Close the spring end of a small spool valve, 5,000 a year.

- Valve body: aluminium, 28 x 41 mm in section with a 14 mm spool bore through the middle. Its end face, the datum, has two M3 holes 7.5 mm deep, at (9, 16) and (-9, -16) mm from the bore.
- Spool: its end stands 7 mm inside the face at rest and comes level with it when shifted.
- Return spring: 6.6 mm outside, 56 mm free, 1.66 N/mm. It starts inside the hollow spool, 34.5 mm below the face, and must press with 19 N at rest.
- Air at up to 8 bar fills this end of the bore and may not leak out.
- Damp rooms, hosed down. The cover shouldn't stand out past the body's sides.

For 19 N the spring must be squeezed by 11.5 mm, to 44.5 mm. It has 34.5 mm inside the body, so the cover needs a pocket 10 mm deep; 7.2 mm across guides the coils.

The body's own section fits exactly, so the cover is sawn from the same 28 x 41 mm bar, in 6061 aluminium, then milled and anodised. That saves a tool and a second stock size. At 11.5 mm thick it leaves 1.5 mm behind the pocket.

A face groove round the bore, 16 to 20 mm across and 1.15 mm deep, takes a 17 x 1.5 O-ring with 23% squeeze. Air inside the groove pushes with 0.8 MPa x π/4 x 20² = 250 N, and the shifted spring adds 31 N. Shared by two M3 screws, that is about 28 MPa in each.

The screw heads are sunk 5.5 mm, so M3 x 12 screws reach 6 mm into the body and nothing stands proud.

The model, in FreeCAD:

```python
"""Spring cover. X runs along the spool bore, out of the valve body, whose end face lies at X = SOL_END."""

import FreeCAD as App
import Part
from FreeCAD import Vector

BLOCK_H = 28
BLOCK_W = 41
SOL_END = 31.5
COVER_T = 11.5
HOLLOW_D = 7.2
SPRING_POCKET = 10
COVER_GLAND = (9, 2, 1.15)
END_SCREWS = [(9, 16), (-9, -16)]

X = Vector(1, 0, 0)


def block(start, end):
    """A length of the solenoid valve's bar."""
    bar = Part.makeBox(
        end - start, BLOCK_H, BLOCK_W, Vector(start, -BLOCK_H / 2, -BLOCK_W / 2)
    )
    long_edges = [
        e for e in bar.Edges
        if abs(e.Vertexes[0].X - e.Vertexes[-1].X) > 1e-6
    ]
    return bar.makeFillet(0.8, long_edges)


r, width, depth = COVER_GLAND
inner_face = Vector(SOL_END, 0, 0)
outer_end = SOL_END + COVER_T

# spring pocket and seal groove
pocket = Part.makeCylinder(HOLLOW_D / 2, SPRING_POCKET, inner_face, X)
groove = Part.makeCylinder(r + width / 2, depth, inner_face, X).cut(
    Part.makeCylinder(r - width / 2, depth, inner_face, X)
)
cuts = [pocket, groove]

for y, z in END_SCREWS:
    cuts.append(Part.makeCylinder(3.4 / 2, COVER_T, Vector(SOL_END, y, z), X))
    cuts.append(Part.makeCylinder(6 / 2, 5.5, Vector(outer_end, y, z), -X))

cover = block(SOL_END, outer_end)
for tool in cuts:
    cover = cover.cut(tool)

result = cover.removeSplitter()
Part.show(result)
```
